The bow of an underwater vehicle of about 1.4 t touches ship's sides and steel structures at walking pace or less. It needs a soft front edge.

- Mounts on the front edge of a horizontal aluminium plate, 25 mm thick and 1,220 mm wide. Datum: the middle of that edge.
- The edge has eight M10 threads at mid-thickness, at x = ±80, ±240, ±400 and ±560 mm.
- A vertical plastic plate stands at each end, flush with the edge, from x = 610 to 640 mm. Its top is 32.5 mm above the datum. These corners must be covered too.
- Nothing may rise above the plastic plates.
- No metal may touch what the vehicle bumps into.
- Sea water, sun and deck handling.
- 12 a year.

Twelve lengths a year don't pay for a mould, so I saw a solid EPDM profile to length and drill it. EPDM stands sun and sea water.

The length is 1,300 mm: the plates end at ±640, so the rubber stands 10 mm proud on each side and meets a glancing contact first. The height of 60 mm, centred on the plate's edge, ends 2.5 mm below the plastic plates' tops. The depth is 30 mm. Both front edges have a 16 mm radius, so that they slide off an obstacle and don't catch.

Eight 11 mm holes match the threads. Each has a 24 mm counterbore, 12 mm deep. A button head 5.5 mm high then lies 6.5 mm below the face, and 18 mm of rubber remains under it to be clamped.

As drawn, this doesn't keep all metal from touching. At 1.4 m/s the vehicle brings about 1,400 J, but a post 100 mm wide squeezes the rubber by 6.5 mm with less than 100 J, and at a screw it then meets the head. A rubber plug over the head would be crushed through by the rest. The fender therefore needs eight M10 x 40 pan head screws of black polyamide in place of metal ones, so that nothing in front of the plate's edge is metal. Each holds about 2 kN even when soaked (58 mm² at 40 MPa), and the fender weighs under 3 kg. A hard knock on a head can break a screw, so look at them after each dive and carry spares.

The part in FreeCAD (millimetres):

```python
"""Fender."""

import FreeCAD as App
import Part
from FreeCAD import Vector

PLATE = 25
FENDER_BOLTS = range(-560, 561, 160)
FENDER = (1300, 60, 30)  # length, height, depth
RECESS_D, RECESS = 24, 7  # counterbore of an M10 screw in a 25 mm plate; the fender's is 5 mm deeper, so that 18 mm stay under the head here too
Y = Vector(0, 1, 0)


def holes(shape, points, way, d, depth):
    return shape.cut([Part.makeCylinder(d / 2, depth, Vector(*p), way) for p in points])


length, height, depth = FENDER
fender = Part.makeBox(length, depth, height, Vector(-length / 2, 0, -height / 2))
front_edges = [
    e for e in fender.Edges
    if abs(e.CenterOfMass.x) < 1e-6 and abs(e.CenterOfMass.y - depth) < 1e-6
]
fender = fender.makeFillet(16, front_edges)
fender = holes(fender, [(x, 0, 0) for x in FENDER_BOLTS], Y, 11, depth)
fender = holes(fender, [(x, depth, 0) for x in FENDER_BOLTS], -Y, RECESS_D, depth - PLATE + RECESS)

result = fender
Part.show(result)
```
